Two of these go into each toy robot dog, 400,000 a year, each as one half of a leg drive's housing; a lid closes it at the mid-plane, from which depths are measured, with x toward the dog's waist and y up from the leg axle. It holds half of a motor can 20 mm wide, 15 high and 25 long (axis at y 19.3, front face at x 7.7, bosses of 6 mm in front and 10 behind), and three 2 mm pins that reach 4.6 deep at (16, 11.8), (18.2, 4.1) and (13.1, −6.1), for gears 11, 12 and 18 mm across, with a 22 mm gear on the axle. The motor's shaft carries a worm 6 mm across, from x 9.9 to 19.9. Its two terminals stand on top of the can at x −15, 4 mm to each side of the mid-plane, and their 1 mm leads run toward the waist above the worm. Lid and foot are held by 2.3 × 8 mm tapping screws. The axle's 11.4 mm bush turns in the side wall, 12.5 deep, the body offers a screw post at x 15, y −9, depth 18.2, and the last pin takes up to 56 N.

The case has to place the motor, three pins and a bearing true to each other, so one ABS moulding does it all, drawn straight off the mid-plane. Its 1.5 mm walls follow the gears with about 0.7 mm of room at the teeth.

The motor lies in a pocket with up to 0.15 mm of play, and its two bosses locate it. When the lid closes, the can is held without a bracket.

Each pin stands in a post that also sets its gear's end play, 0.15 mm at this side. The last pin carries the most, so its post is 5.4 mm thick where the others are 4.2. The posts are cored from outside, which avoids thick lumps.

The bush runs in an 11.6 mm bore. Three lugs, 7 mm deep, take the lid's screws.

A foot 2 mm thick reaches out to the body's post. The drive is set down on the post and then screwed. The foot's end is an open fork, because a round hole would lie across the draw and need a slide in the mould.

CAD program (build123d, mm):

```python
"""Gearbox case. The origin lies on the leg axle in the mid-plane; depths run toward -z."""

import math
from build123d import *

DRAFT, CORE_DRAFT = 0.7, 0.55  # on walls, lugs and posts; on the foot and in cored holes
GAP = 0.1
PILOT_D = 1.8
PASS_D = 2.5
SMALL_BOSS_D = 4.2
RIB = 1.2
WORM_MODULE, WORM_D, WORM_L, WORM_FROM = 0.5, 5, 10, 2.2
PINION_TEETH = 10
PINION_SHIFT = 0.3
GEARS = {"first": (0.5, 20, -1.5, 1.5, 0.5, 5), "second": (0.5, 22, 1.9, 4.7, 0.6, 9.2), "third": (0.6, 28, 9, 5.2, 0.8, -2)}
OUTPUT_MODULE = 0.8
OUTPUT_TEETH = 26
THIRD_ANGLE, FIRST_X = -25, 16
MOTOR = (20, 15, 25)
MOTOR_NOSE = (6, 1.6)
MOTOR_TAIL = (10, 2)
MOTOR_X, MOTOR_Y, TAB_X, TAB_Z = 7.7, 19.3, -15, 4
BOX_WALL, BOX_INSIDE, TIP_ROOM, END_PLAY = 1.5, 12.5, 0.7, 0.15
PIN_D = 2
PIN_L = 16
PIN_FROM = -4.6
STOUT_POST_D = 5.4
BOX_LUGS, LUG_D, LUG_DEPTH, LUG_T = ((-14.6, 6.5, -25), (-8.5, -13.6, 58), (25.3, 17, 180)), 5.4, 7, 2  # x, y, way to the wall
MOUNT_X, MOUNT_Y, MOUNT_Z, MOUNT_T, MOUNT_W = 15, 18.2, -9, 2, 8
LEAD_EYE_X, LEAD_EYE = 18.5, (3, 1.6, 2.6)  # holds the motor's leads down: length, height and half width of its hole
BUSH_D = 11.4
MODULES = [(GEARS["first"][4], GEARS["second"][1]), (GEARS["second"][4], GEARS["third"][1]), (OUTPUT_MODULE, OUTPUT_TEETH)]
FIRST_TO_SECOND, SECOND_TO_THIRD, THIRD_TO_OUTPUT = (m * (PINION_TEETH + z) / 2 for m, z in MODULES)
WORM_ROOF = MOTOR_Y + 4
X = Vector(1, 0, 0)
Z = Vector(0, 0, 1)


def polar(radius, degrees):
    return Vector(radius * math.cos(math.radians(degrees)), radius * math.sin(math.radians(degrees)))


def bearing(a, b):
    return math.degrees(math.atan2(b.Y - a.Y, b.X - a.X))


def gear_centres():
    """The three gear pins: the second stands at its centre distances from the other two."""
    first, third = Vector(FIRST_X, MOTOR_Y - (WORM_D + WORM_MODULE * GEARS["first"][1]) / 2), polar(THIRD_TO_OUTPUT, THIRD_ANGLE)
    span = (first - third).length
    corner = math.degrees(math.acos((SECOND_TO_THIRD ** 2 + span ** 2 - FIRST_TO_SECOND ** 2) / (2 * SECOND_TO_THIRD * span)))
    return {"first": first, "second": third + polar(SECOND_TO_THIRD, bearing(third, first) - corner), "third": third}


CENTRES = gear_centres()


def slab(x=(-200, 200), y=(-200, 200), z=(-200, 200)):
    low, high = zip(sorted(x), sorted(y), sorted(z))
    return Solid.make_box(*(b - a for a, b in zip(low, high)), Plane(low))


def pin(at, way, d, length, draft=0.0):
    """A round feature, d across at its start, that widens by the draft on its way."""
    start = Plane(Vector(at), z_dir=Vector(way))
    if not draft:
        return Solid.make_cylinder(d / 2, length, start)
    return Solid.make_cone(d / 2, d / 2 + length * math.tan(math.radians(draft)), length, start)


def pad(at, way, size, length, draft=0.0, radius=0.0, x_dir=X):
    """An oblong feature of that size at its start, that widens by the draft on its way."""
    start, more = Plane(Vector(at), x_dir=x_dir, z_dir=Vector(way)), length * math.tan(math.radians(draft))
    with BuildPart() as feature:
        for height, by in ((0, 0), (length, more)):
            with BuildSketch(start.offset(height)):
                if radius:
                    RectangleRounded(size[0] + 2 * by, size[1] + 2 * by, radius + by)
                else:
                    Rectangle(size[0] + 2 * by, size[1] + 2 * by)
        loft(ruled=True)
    return feature.part.solid()


def lead_in(at, way, d, size=0.3):
    """The chamfer at the mouth of a hole."""
    return pin(Vector(at) - Vector(way) * 0.01, way, d + 2 * size, size + 0.1, -45)


def pilot(at, way, depth, d=PILOT_D):
    """A cored hole that is d across a little way in."""
    return [pin(at, way, d + 0.06, depth, -CORE_DRAFT), lead_in(at, way, d + 0.06, 0.2)]


def chambers(grow, way):
    """The gears' and the motor's room on one side of the parting, grown by a wall."""
    depth, rooms = BOX_INSIDE + grow, [(Vector(), OUTPUT_MODULE * (OUTPUT_TEETH / 2 + 1 - PINION_SHIFT))]
    rooms += [(CENTRES[name], module * (count / 2 + 1)) for name, (module, count, *_) in GEARS.items()]
    box = lambda x, y, deep: pad((sum(x) / 2, sum(y) / 2, 0), way, (x[1] - x[0] + 2 * grow, y[1] - y[0] + 2 * grow), deep, -DRAFT, 0.4 + grow)
    saddle = MOTOR_X + GAP + BOX_WALL
    return [*(pin(at, way, 2 * (tip + TIP_ROOM + grow), depth, -DRAFT) for at, tip in rooms),
            box((-6, FIRST_X), (0, MOTOR_Y - 6.5), depth),
            box((saddle, MOTOR_X + WORM_FROM + WORM_L + 1), (CENTRES["first"].Y - 3, WORM_ROOF), depth),
            box((MOTOR_X - MOTOR[2] - 0.15, MOTOR_X + 0.15), (MOTOR_Y - MOTOR[1] / 2 - 0.15, MOTOR_Y + MOTOR[1] / 2 + 0.15), MOTOR[0] / 2 + 0.05 + grow)]


def tab_window():
    return slab(x=(TAB_X - 2, TAB_X + 2), y=(MOTOR_Y, MOTOR_Y + 12), z=(-TAB_Z - 1.5, TAB_Z + 1.5))


def lead_eye(way, grow=0.0):
    """Half of the hole that case and lid close round the motor's leads, on the worm's roof."""
    length, height, reach = LEAD_EYE
    return pad((LEAD_EYE_X, WORM_ROOF + BOX_WALL + height / 2, 0), way, (length + 2 * (not grow), height + 2 * grow), reach + grow, -DRAFT)


def gearbox_half(side):
    """What case (-1) and lid (1) share."""
    way, lug_depth = Z * side, LUG_T if side > 0 else LUG_DEPTH
    with BuildPart() as half:
        add(chambers(BOX_WALL, way))
        add([pad(Vector(x, y) + polar(1.5, turn), way, (LUG_D + 3, LUG_D), lug_depth, -DRAFT, LUG_D / 2 - 0.1, polar(1, turn)) for x, y, turn in BOX_LUGS])
        # The forked foot that is screwed to the belly
        add(pad(Vector(MOUNT_X, MOUNT_Z + MOUNT_T / 2) + way * (MOUNT_Y + 3), -way, (MOUNT_W, MOUNT_T - 0.06), MOUNT_Y + 3 - BOX_INSIDE - 0.5, CORE_DRAFT))
        add(pad(Vector(MOUNT_X, MOUNT_Z + MOUNT_T / 2) + way * (MOUNT_Y - PASS_D / 2), way, (PASS_D, 4), 6, DRAFT), mode=Mode.SUBTRACT)
        add(lead_eye(way, RIB))
        add([*chambers(0, way), lead_eye(way)], mode=Mode.SUBTRACT)
        # Posts that hold the gear pins and set the gears' end play
        pin_end = PIN_FROM + PIN_L + 0.2 if side > 0 else PIN_FROM - 0.2
        for name, (_, _, z0, _, _, z2) in GEARS.items():
            face = max(z0, z2) + END_PLAY if side > 0 else min(z0, z2) - END_PLAY
            post_d = STOUT_POST_D if (name, side) == ("third", -1) else SMALL_BOSS_D
            add(pin(CENTRES[name] + Z * face, way, post_d, BOX_INSIDE + 0.5 - side * face, DRAFT))
            add([pin(CENTRES[name] + Z * face, way, PIN_D + 0.04, abs(pin_end - face)), lead_in(CENTRES[name] + Z * face, way, PIN_D, 0.2)], mode=Mode.SUBTRACT)
            if side < 0:
                add(pin(CENTRES[name] + Z * (pin_end - BOX_WALL), way, PIN_D, BOX_INSIDE, CORE_DRAFT), mode=Mode.SUBTRACT)
        # The bush's bearing, the motor's saddles and its terminals' window
        add([pin(way * BOX_INSIDE, way, BUSH_D + 0.2, 3), lead_in(way * BOX_INSIDE, way, BUSH_D + 0.2), tab_window()], mode=Mode.SUBTRACT)
        add([pin((MOTOR_X, MOTOR_Y, 0), X, MOTOR_NOSE[0] + 0.06, 3), pin((MOTOR_X - MOTOR[2], MOTOR_Y, 0), -X, MOTOR_TAIL[0] + 0.06, 3)], mode=Mode.SUBTRACT)
    return half.part


with BuildPart() as case:
    add(gearbox_half(-1))
    add([cut for x, y, _ in BOX_LUGS for cut in pilot((x, y, 0), -Z, LUG_DEPTH + 1)], mode=Mode.SUBTRACT)

result = case.part
```
